Needed: the front wiping blade of a curved squeegee on a floor scrubber dryer. Water has to get past it into the suction gap, while it still holds that gap closed enough for a fast air stream into a 32 mm hose.

The floor is z = 0 and mid-width x = 0. The blade lies against the rear of a steel wall of 737 mm radius, which reaches from z = 20 to 60. A clamping strip behind it covers z = 26 to 56. Five M4 screws cross both at z = 42, at x = 0, ±117 and ±234. The wiped width should be about 545 mm. In use the blade folds by up to 4 mm in height.

Blades wear out. The cleaner should change one after slackening the screws, without taking them out. Water, detergent and grit at 1 m/s. 300 a year, plus spares.

The blade must bend easily, wear slowly and be cheap to replace. I cut it flat from 3 mm natural rubber sheet; it takes its curve when clamped to the wall. No mould is needed, and spares can be stored flat. Oil would attack this rubber, but the brief names only water, detergent and grit.

It is 60 mm high and spans 546 mm once curved. Twenty millimetres stand free below the wall and do the wiping.

Five half-round notches of 6 mm radius at x = 0, ±60 and ±120 let water and air through at the bottom. They are higher than the 4 mm fold, so they stay partly open. Before the blade folds, they give 5 × 57 = 283 mm² together, against 804 in the hose, which keeps the air fast at the floor.

The screw holes run out through the top edge as slots 4.5 mm wide. With the screws slack, the blade pulls straight down and a new one pushes up.

The model, in FreeCAD:

```python
"""Front blade."""

import math
import FreeCAD as App
import Part
from FreeCAD import Vector

UP = Vector(0, 0, 1)
CLEAR = {3: 3.4, 4: 4.5, 5: 5.5, 6: 6.6, 8: 9, 10: 11}  # ISO 273 medium
FRONT_ARC = (-406, 737)
BLADE_X = 274
BLADE_H = 60
BLADE_T = 3
BLADE_SCREW_Z = 42
BLADE_SCREW_X = (-234, -117, 0, 117, 234)


def sin(a):
    return math.sin(math.radians(a))


def cos(a):
    return math.cos(math.radians(a))


def ring(radius, angles, centre=(0, 0)):
    return [Vector(centre[0] + radius * cos(a), centre[1] + radius * sin(a), 0) for a in angles]


def radial(arc, r, z, xs=BLADE_SCREW_X):
    """Points on a circle round a blade's centre, each with its outward direction."""
    turns = [math.degrees(math.asin(x / arc[1])) for x in xs]
    return [(Vector(r * sin(a), arc[0] + r * cos(a), z), Vector(sin(a), cos(a), 0)) for a in turns]


def arc_strip(arc, start, t, half, low, high):
    """A curved strip beside a blade: from start, measured from the blade's front face, t thick."""
    r = arc[1] + start
    turn = math.degrees(math.asin(half / (r + t)))
    inner, outer = [ring(radius, (90 - turn, 90, 90 + turn), (0, arc[0])) for radius in (r, r + t)]
    wire = Part.Wire([
        Part.Arc(*outer).toShape(),
        Part.LineSegment(outer[2], inner[2]).toShape(),
        Part.Arc(inner[2], inner[1], inner[0]).toShape(),
        Part.LineSegment(inner[0], outer[0]).toShape(),
    ])
    wire.translate(UP * low)
    return Part.Face(wire).extrude(UP * (high - low))


def open_hole(d, point, way, depth):
    """A round hole along that way, open at the top."""
    side = way.cross(UP) * (d / 2)
    left, right = point - side, point + side
    bottom = Part.Arc(left, point - UP * (d / 2), right).toShape()
    sides = Part.makePolygon([right, right + UP * BLADE_H, left + UP * BLADE_H, left])
    return Part.Face(Part.Wire([bottom] + sides.Edges)).extrude(way * depth)


def blade(arc, half):
    """Its holes are open at the top, so that it pulls out once the strap is slackened."""
    strip = arc_strip(arc, 0, BLADE_T, half, 0, BLADE_H)
    for point, way in radial(arc, arc[1] - 1, BLADE_SCREW_Z):
        strip = strip.cut(open_hole(CLEAR[4], point, way, BLADE_T + 2))
    return strip


strip = blade(FRONT_ARC, BLADE_X - 1)
for point, way in radial(FRONT_ARC, FRONT_ARC[1] - 1, 0, (-120, -60, 0, 60, 120)):
    strip = strip.cut(Part.makeCylinder(12 / 2, BLADE_T + 2, point, way))  # water passes under the front blade

result = strip.removeSplitter()
Part.show(result)
```
